The casualty on a small rescue boat lies on a padded, heated surface, and this part is the padding under the heater. It covers a flat cockpit floor 400 mm wide. Measured from a line 8 mm ahead of the transom, the floor keeps that width for 900 mm; then a curved wall closes it in to about 392 mm at 930 mm and about 235 mm at 1,020 mm. On top lie a foil heating pad of 540 x 240 mm and a thin rubber facing. The pad's lead leaves downwards through a 12 mm round boss, 957 mm from the same line and 10 mm to port of the centreline. Little of the heat may escape into the deck. A person of 75 kg lies on it, wet with salt water, and the crew must be able to peel it off to reach a hatch below. Quantity: 300 a year.

Soft, closed-cell and a poor conductor: that points to EVA foam, cut flat from sheet, which needs no tool at 300 a year.

Four millimetres is enough to insulate. Under the pad's 0.13 m² the foam passes about 0.045 x 0.13 / 0.004 = 1.5 W/K, so most of the heat goes up through the thin facing.

The outline follows the floor: 1,020 mm long and 396 mm wide, with the front corners cut off over the last 120 mm to a nose of 224 mm. The cuts bulge by 12 mm to stay close to the curved wall. They start at 900 mm, where the wall begins to close in. With cuts of only 90 mm the mat would still be 396 mm wide at 930 mm and the floor only 392 mm, so each corner would be 2 mm over and ride up the wall. With 120 mm the mat is about 373 mm wide there and lies flat. The designer of the rubber facing is asked for the same cuts, or its corners would overhang the foam. The aft edge is straight and square, as the casualty slides on there. The only hole is the 12 mm one for the heater's boss. The underside stays plain, so that hook-and-loop tape can hold the mat anywhere and let it peel off.

CAD program (FreeCAD, mm):

```python
"""Deck mat."""

import math

import FreeCAD as App
import Part
from FreeCAD import Vector

MAT_X, MAT_L, MAT_W, MAT_T = 332, 1020, 396, 4
MAT_NOSE, MAT_CUT, MAT_BOW = 224, 120, 12  # width of its front edge, length and bulge of its cut corners, which start where the wall closes in
HEATER_LEAD = (1289, 10)
HEATER_BOSS = 12


def mat_outline():
    corner, nose = (MAT_L - MAT_CUT, MAT_W / 2), (MAT_L, MAT_NOSE / 2)
    dx, dy = nose[0] - corner[0], nose[1] - corner[1]
    chord = math.hypot(dx, dy)
    bow = (
        (corner[0] + nose[0]) / 2 - dy / chord * MAT_BOW,
        (corner[1] + nose[1]) / 2 + dx / chord * MAT_BOW,
    )
    back_left, back_right = Vector(0, MAT_W / 2, 0), Vector(0, -MAT_W / 2, 0)
    corner_left, corner_right = Vector(corner[0], corner[1], 0), Vector(corner[0], -corner[1], 0)
    bow_left, bow_right = Vector(bow[0], bow[1], 0), Vector(bow[0], -bow[1], 0)
    nose_left, nose_right = Vector(nose[0], nose[1], 0), Vector(nose[0], -nose[1], 0)
    edges = [
        Part.LineSegment(back_right, corner_right).toShape(),
        Part.Arc(corner_right, bow_right, nose_right).toShape(),
        Part.LineSegment(nose_right, nose_left).toShape(),
        Part.Arc(nose_left, bow_left, corner_left).toShape(),
        Part.LineSegment(corner_left, back_left).toShape(),
        Part.LineSegment(back_left, back_right).toShape(),
    ]
    return Part.Face(Part.Wire(edges))


outline = mat_outline()
mat = outline.extrude(Vector(0, 0, MAT_T))
hole = Part.makeCylinder(
    HEATER_BOSS / 2, MAT_T + 2, Vector(HEATER_LEAD[0] - MAT_X, HEATER_LEAD[1], -1)
)

result = mat.cut(hole)
Part.show(result)
```
